Between two KF25 vacuum flanges sits a ring that lines them up, carries the O-ring and stops the flanges at the right distance.

- Flange recesses: 26.2 mm diameter, 2.5 mm deep, one in each face.
- Flange faces must stop 3.9 mm apart, metal to metal, under up to 3 kN.
- O-ring: 28 mm inside diameter, 5 mm cord. It must stay on the ring during handling and be kept from moving inward under outside air pressure.
- Clear bore for gas: at least 22 mm.
- Sees vacuum down to 1e-7 mbar and process gas, so it must be clean, free of trapped pockets and resistant to corrosion.
- −5 to 150 °C.
- 50,000 a year.

The ring is round throughout and sees process gas, so it is turned from 304 stainless tube, which wastes little metal, and then passivated.

Its web is 3.9 mm thick and is the stop. It meets each flange face between 26.2 and 29.6 mm diameter, about 149 mm², so 3 kN gives 20 MPa. The 5 mm cord is squeezed by 22%.

The web's rim is hollowed to the cord's own radius, 28.3 mm across at the bottom. That stretches the O-ring by 1%, and the 29.6 mm rim keeps it on. The hollow leaves a land of about 0.27 mm at each edge instead of a knife edge.

The lips are 26 mm outside, with 0.2 mm of play in the recesses. The overall width is 8 mm, so each stands out 2.05 mm and cannot touch the bottom. A 0.6 mm lip wall leaves a 24.8 mm bore. Chamfers of 0.15 mm break the lips' edges. There are no blind holes to trap gas.

The model, in build123d:

```python
"""Centering ring."""

from build123d import *

RING_BORE, RING_LIP_D, RING_W, RING_CHAMFER = 24.8, 26, 8, 0.15
WEB_D, WEB_T = 29.6, 3.9
ORING_BORE, ORING_CORD = 28, 5  # the flanges squeeze it by 22%, down to the web
SEAT_D = ORING_BORE + 0.3  # stretches the O-ring by 1%

with BuildPart() as ring:
    with BuildSketch(Plane.XZ) as section:
        with Locations((RING_BORE / 2, 0)):
            Rectangle((RING_LIP_D - RING_BORE) / 2, RING_W, align=(Align.MIN, Align.CENTER))
        chamfer(section.vertices(), RING_CHAMFER)
        with Locations((RING_BORE / 2, 0)):
            Rectangle((WEB_D - RING_BORE) / 2, WEB_T, align=(Align.MIN, Align.CENTER))
        with Locations(((SEAT_D + ORING_CORD) / 2, 0)):
            Circle(ORING_CORD / 2, mode=Mode.SUBTRACT)
    revolve(axis=Axis.Z)

result = ring.part
```
